The pull ring of a hand-worked switch needs a base that spreads its load to an insulating crossbar. Lengths are from the ring's centre line.

- Two M6 screws at ±40 mm. Under each, a nut 10 mm across flats and 5.2 mm high holds the base clear of the bar.
- The ring is a steel plate 4 mm thick, standing across the bar's length. Its neck is 22 mm wide, with a tenon 12 mm wide and 2 mm long underneath. It is to be joined for good.
- 250 N on the ring, away from the bar.
- Live screw heads sit in the bar at ±80 mm; keep the base within ±55 mm. A third live head sits at the centre, under the base, sunk 9.4 mm below the bar's face.
- The bar is 30 mm wide.
- Indoor air; 3,000 a year.

The base is a beam between two screws, 80 mm apart. I cut it by laser from 4 mm S235, which welds easily, as a plate of 96 x 22 mm with 2 mm corners. It ends 48 mm from the centre, well away from the outer live screws. The middle one lies right under the slot, and the nuts leave 9.4 + 5.2 = 14.6 mm of air above its head.

A slot of 12.4 x 4.4 mm takes the ring's tenon with 0.4 mm of play. The tenon fills only half the thickness, so the rest of the slot is room for a plug weld from below, and nothing stands out towards the bar.

The slot is the weak place. As a simple beam the plate sees 250 x 80 / 4 = 5 N m there. Without counting the weld, 9.6 x 4 mm of steel carries it at 195 MPa, still below yield.

The screw holes are 6.6 mm. Zinc follows after welding.

The model, in CadQuery:

```python
"""Ring foot."""

import cadquery as cq

PITCH = 80  # pole to pole
M6_CLEAR = 6.6
RING_T = 4
RING_NECK = 22
RING_FOOT_L, RING_SCREWS = 96, PITCH
RING_TENON, WELD_GAP = 12, 0.4

foot = (
    cq.Workplane("XY")
    .rect(RING_FOOT_L, RING_NECK)
    .extrude(RING_T)
    .edges("|Z")
    .fillet(2)
)
slot = cq.Workplane("XY").rect(RING_T + WELD_GAP, RING_TENON + WELD_GAP).extrude(RING_T)
screws = (
    cq.Workplane("XY")
    .rarray(RING_SCREWS, 1, 2, 1)
    .circle(M6_CLEAR / 2)
    .extrude(RING_T)
)

result = foot.cut(slot).cut(screws)
```
